Design the closure for the rod end of an electric cylinder's barrel, 120 a year, for a dusty hall. The barrel is 110 mm square with 14 mm corners and a honed 95 mm bore; its end face is the datum, and it has four M10 threads, 26 mm deep, on an 84 mm square. A 60 mm rod slides through. The closure must hold three things in line with the bore: a plain bush 70 outside and 45 long, cross-drilled and grooved outside and inside for grease 9 mm from its end in the barrel, a rod wiper 70 outside and 7 deep at the very outside, and a rubber stop ring 84 outside, 65 inside and 50 long, whose free face lies 69 mm inside the barrel. Grease for the bush arrives through the barrel's wall 10 mm inside the datum. At the end of travel the stop ring pushes outward with up to 18 kN. The rod's head comes no nearer than 215 mm.

Alignment rules here: bush, wiper and barrel must share one axis, or the rod binds. I mill the cap from 6061 bar and cut the spigot and the bush's seat in one set-up.

The spigot is 94.9 mm across and reaches 29 mm into the barrel. Its end is recessed 10 mm for the stop ring, which puts the ring's free face at 29 − 10 + 50 = 69 mm. The bush sits behind it, from 19 inside to 26 outside the datum, so more than a third of it lies within the barrel and the cap stays short. A 5 mm shoulder with a 62 bore parts it from the wiper, which sits in an 80 mm round nose.

A 4 mm hole through the spigot meets the grease at 10 mm. The 30 mm flange takes four M10 screws; 18 kN puts 4.5 kN on each, or 78 MPa over 58 mm².

CAD program (CadQuery, mm):

```python
"""Front cap."""

import cadquery as cq

LEAD_IN = 0.5
CLEAR = {5: 5.5, 6: 6.6, 8: 9, 10: 11, 16: 17.5}
FRONT_Z = 1350
BARREL_W = 110
BARREL_CORNER = 14
BARREL_BORE = 95
TIE_PITCH = 84
SPIGOT_D = BARREL_BORE - 0.1            # the bore is honed, and both ends are faced square to it
NIPPLE_Z = 1340
OIL_HOLE = 4
FRONT_T, FRONT_SPIGOT, NOSE_D, NOSE_H = 30, 29, 80, 8
ROD_D = 60
ROD_GROUND = ROD_D - 0.2                # leaves room for the chrome, and for the bush closing as it is pressed in
BUSH = (ROD_D, 70, 45)
WIPER = (ROD_GROUND, 70, 7)
UPPER_BUFFER = (65, 84, 50)
BUFFER_SINK = 10


def cylinder(d, z, height):
    """An upright cylinder that starts at z; a negative height goes down."""
    return cq.Workplane("XY", origin=(0, 0, z)).circle(d / 2).extrude(height)


top = FRONT_T + NOSE_H
cap = (
    cq.Workplane("XY")
    .box(BARREL_W, BARREL_W, FRONT_T, centered=(True, True, False))
    .edges("|Z").fillet(BARREL_CORNER)
    .union(cylinder(NOSE_D, 0, top))
    .union(cylinder(SPIGOT_D, 0, -FRONT_SPIGOT))
    .faces("<Z or >Z").edges().chamfer(LEAD_IN)
    .cut(cylinder(ROD_D + 2, -FRONT_SPIGOT, FRONT_SPIGOT + top))
)

# seats of buffer and bush
cap = (
    cap.cut(cylinder(UPPER_BUFFER[1], -FRONT_SPIGOT, BUFFER_SINK))
    .cut(cylinder(BUSH[1], -FRONT_SPIGOT, BUFFER_SINK + BUSH[2]))
    .faces("|Z").faces(">Z[1]").edges(cq.selectors.RadiusNthSelector(0)).chamfer(LEAD_IN)
)

cap = (
    cap.cut(cylinder(WIPER[1], top, -WIPER[2]))
    .faces(">Z").edges(cq.selectors.RadiusNthSelector(0)).chamfer(LEAD_IN)
)

ties = cq.Workplane("XY").rarray(TIE_PITCH, TIE_PITCH, 2, 2).circle(CLEAR[10] / 2).extrude(FRONT_T)
oil_hole = (
    cq.Workplane("XZ", origin=(0, 0, NIPPLE_Z - FRONT_Z))
    .circle(OIL_HOLE / 2)
    .extrude(-BARREL_W)
)

result = cap.cut(ties).cut(oil_hole)
```
